The front of a robot vacuum rests on one small trailing roller. It must roll quietly over hard floors, and it should turn on the spot without scrubbing when the fork above it swivels.

- Axle: fixed steel pin, 3 mm, 13 mm above the floor.
- Fork: 21.6 mm between its inner faces, with its roof 27 mm above the floor.
- Load: 3 N in use; the robot's whole 34 N if it is set down nose first.
- Speed: 0.3 m/s, dry, with hair and dust about.
- No lubrication in its life.
- 100,000 a year.

The axle's height fixes the diameter at 26 mm. Acetal slides well on steel without grease, and injection moulding gives the shape in one step.

The outside is a barrel: 13 mm radius in the middle, falling to 11.5 mm at the ends. It touches a hard floor only near the middle and so twists easily when the fork swivels. The mould parts at the largest diameter.

The hub is 21 mm long, which leaves 0.3 mm on each side in the fork. The rim is 0.8 mm shorter, so that only the small hub faces rub. The bore opens from 3.14 mm in the middle to 3.36 mm at the ends, the draft for a core pin from each side.

Solid acetal this thick would sink, so both ends are hollowed out to a web of 2.4 mm. The rim is 3.1 mm thick in the middle and 1.4 mm at the ends. A rounder barrel, with ends of 10 mm radius and the same 1.4 mm there, would be 4.6 mm thick in the middle and could sink or form voids, just where it rolls.

The part in FreeCAD (millimetres):

```python
"""Caster roller about its own middle, with the axle along Z."""

import FreeCAD as App
import Part
from FreeCAD import Vector

SIDES = (-1, 1)  # the roller's two ends
CASTER_D = 26
CASTER_W = 21
CASTER_RIM = CASTER_W - 0.8  # only the hub rubs on the fork


def outline(profile):
    """A line through radii and heights, in the XZ plane."""
    return Part.makePolygon([Vector(r, 0, z) for r, z in profile])


def turned(wire):
    """A closed profile, revolved."""
    return Part.Face(wire).revolve(Vector(0, 0, 0), Vector(0, 0, 1), 360)


r, half, rim = CASTER_D / 2, CASTER_W / 2, CASTER_RIM / 2
tread = Part.Arc(Vector(r - 1.5, 0, -rim), Vector(r, 0, 0), Vector(r - 1.5, 0, rim)).toShape()
inside = outline([(r - 1.5, rim), (6, rim), (6, half), (1.68, half), (1.57, 0), (1.68, -half), (6, -half), (6, -rim), (r - 1.5, -rim)])
roller = turned(Part.Wire([tread] + inside.Edges))
for s in SIDES:  # hollows that leave the rim 3.1 thick in the middle and 1.4 at the ends
    roller = roller.cut(turned(outline([(3.6, s * half), (3.8, s * 1.2), (r - 3.1, s * 1.2), (r - 2.9, s * half), (3.6, s * half)])))

result = roller
Part.show(result)
```
